- The housing on a gantry's carriage through which a belt drives a vertical ram.
- Datum: centre of the front face, level with the pulley's axis; x across, y forward, z up.
- Front: two size 20 flanged runner blocks at z = ±73 mm, M6 threads 53 × 40 mm.
- Back: carriage plate at y = −122 mm, with M8 screws on 60 × 226 mm and two 8 mm dowels 210 mm apart.
- Pulley: 64 mm, 32.5 mm wide, along x at y = −61 mm, in two 25 × 47 × 12 mm bearings. Gearbox flange on the −x side, M6 on an 80 mm square.
- Two idlers, 80 × 34 mm, on 12 mm shoulder screws at y = −46.1, z = ±72.9 mm.
- A 32 mm belt runs up and down 5 mm behind the front face; it pulls up to 2,200 N.
- Shock absorbers strike either end at y = −26 mm with 8.9 kN, on a 25 mm button.
- The belt's clamps on the ram are 64 mm wide and reach 1.1 mm behind the front face, and 4.1 mm across their middle 33 mm. At the fixed stops they run 6 mm in past either end.
- Height: 350 mm at most, or the stroke suffers.
- 12 a year.

Pulley and idlers need a common frame, so they sit in one pocket, 38 mm wide and 95 mm deep, in a block of 6061-T6. The 24 mm walls beside it hold bearings and idler screws.

Both bearing seats are bored in one pass from the gearbox side, which keeps them in line. A 36 mm hole at the closed end lets the inner bearing be driven out.

The block is 256 mm high, enough for both idlers and a 10 mm wall at each end. Those walls take the absorbers. With 45 mm of wall counted as a fixed beam, stress is 8,900 × 38/8 / 750 mm³ = 56 MPa, where the alloy yields at about 240.

Screws for the runner blocks come from the back in deep counterbores, since the ram covers the front. A groove 8 mm deep lets the belt pass behind the blocks.

It is milled from both sides, then from back and front.

The model, in CadQuery:

```python
"""Lift head."""

import math
import cadquery as cq

PITCH = 10
BELT_BACK = 1.1
LIFT_TEETH = 20
LIFT_R = LIFT_TEETH * PITCH / math.tau
PULLEY_HUB = 5
BEARING_OD = 47
BEARING_W = 12
LEAD_IN = 0.5
FLANGE_SCREW_PITCH = 80
BLOCK_ALONG, BLOCK_ACROSS = 40, 53
HEAD_W, HEAD_D, HEAD_H = 86, 122, 256
HEAD_POCKET_W, HEAD_POCKET_H, HEAD_POCKET_DEPTH, HEAD_GROOVE = 38, 236, 95, 8
HEAD_RELIEF = (3.5, 15)  # the front face slopes back at both ends, to let the belt's clamps run in past them: depth and length
LIFT_PULLEY_BACK, LIFT_BELT_BACK, LIFT_PULLEY_W, LIFT_BLOCK_Z = 61, 5, 32.5, 73
IDLER_D = 80
AXLE_D = 12
IDLER_BACK, IDLER_Z = LIFT_BELT_BACK + BELT_BACK + IDLER_D / 2, LIFT_R + BELT_BACK + IDLER_D / 2
DRIFT_D = 36
HEAD_THREAD_Z = (38, 116)
THREAD_PITCH = {6: 1, 8: 1.25}
CLEARANCE = {6: 6.6}
COUNTERBORE = {6: 11}


def grid(a, b, centre=(0, 0)):
    """The corners of a rectangle a by b; two points if one side is 0."""
    return sorted({(centre[0] + i * a / 2, centre[1] + j * b / 2) for i in (-1, 1) for j in (-1, 1)})


def tapped(m, depth):
    """The sizes of a blind tapped hole, for cboreHole: the drilling goes on below the thread."""
    pitch = THREAD_PITCH[m]
    return round(m - pitch + 0.01, 1), m, depth, depth + 3 * pitch


HEAD_SCREWS = grid(60, 226)
HEAD_DOWELS = grid(0, 210)
LIFT_BEARING_Z = -LIFT_PULLEY_W / 2 - PULLEY_HUB - BEARING_W
IDLERS = grid(0, 2 * IDLER_Z, (-IDLER_BACK, 0))
HEAD_WALL = (HEAD_W - HEAD_POCKET_W) / 2
LIFT_BLOCK_SCREWS = [p for at in grid(0, 2 * LIFT_BLOCK_Z) for p in grid(BLOCK_ACROSS, BLOCK_ALONG, at)]

# the faces that the holes start in
left = cq.Workplane(cq.Plane((-HEAD_W / 2, 0, 0), (0, 1, 0), (-1, 0, 0)))
right = cq.Workplane("YZ", origin=(HEAD_W / 2, 0, 0))
back = cq.Workplane("XZ", origin=(0, -HEAD_D, 0))

# room for the pulley and the idlers
pocket = (
    cq.Workplane("XZ")
    .rect(HEAD_POCKET_W, HEAD_POCKET_H)
    .extrude(HEAD_POCKET_DEPTH)
    .edges("|Y")
    .fillet(10)
)
# the belt runs behind the runner blocks
groove = cq.Workplane("XZ").rect(HEAD_POCKET_W, HEAD_H).extrude(HEAD_GROOVE)
relief = (
    cq.Workplane("YZ")
    .polyline([(0, HEAD_H / 2 - HEAD_RELIEF[1]), (0, HEAD_H / 2), (-HEAD_RELIEF[0], HEAD_H / 2)])
    .close()
    .extrude(HEAD_W / 2, both=True)
)

head = (
    cq.Workplane("XZ")
    .rect(HEAD_W, HEAD_H)
    .extrude(HEAD_D)
    .cut(pocket)
    .cut(groove)
    .cut(relief)
    .cut(relief.mirror("XY"))
)

# bearings, flange and axle threads
head = (
    head.copyWorkplane(left)
    .pushPoints([(-LIFT_PULLEY_BACK, 0)])
    .cskHole(BEARING_OD, BEARING_OD + 2 * LEAD_IN, 90, HEAD_W / 2 - LIFT_BEARING_Z)
    .copyWorkplane(left)
    .pushPoints(grid(FLANGE_SCREW_PITCH, FLANGE_SCREW_PITCH, (-LIFT_PULLEY_BACK, 0)))
    .cboreHole(*tapped(6, 15))
    .copyWorkplane(left)
    .pushPoints(IDLERS)
    .hole(10, HEAD_WALL)
)

# drift, spare threads and axles
head = (
    head.copyWorkplane(right)
    .pushPoints([(-LIFT_PULLEY_BACK, 0)])
    .hole(DRIFT_D, HEAD_W / 2 + LIFT_BEARING_Z)
    .copyWorkplane(right)
    .pushPoints([p for z in HEAD_THREAD_Z for p in grid(0, 2 * z, (-LIFT_PULLEY_BACK, 0))])
    .cboreHole(*tapped(8, 12))
    .copyWorkplane(right)
    .pushPoints(IDLERS)
    .cboreHole(AXLE_D, 19, 2.5, HEAD_WALL)
)

# blocks, carriage and dowels
head = (
    head.copyWorkplane(back)
    .pushPoints(LIFT_BLOCK_SCREWS)
    .cboreHole(CLEARANCE[6], COUNTERBORE[6], HEAD_D / 2, HEAD_D)
    .copyWorkplane(back)
    .pushPoints(HEAD_SCREWS)
    .cboreHole(*tapped(8, 20))
    .copyWorkplane(back)
    .pushPoints(HEAD_DOWELS)
    .cskHole(8, 8 + 2 * LEAD_IN, 90, 10)
    .copyWorkplane(back)
    .pushPoints(HEAD_DOWELS)
    .hole(8 - 0.3, 10 + 1)  # a blind hole is drilled deeper than it is reamed
)

result = head
```
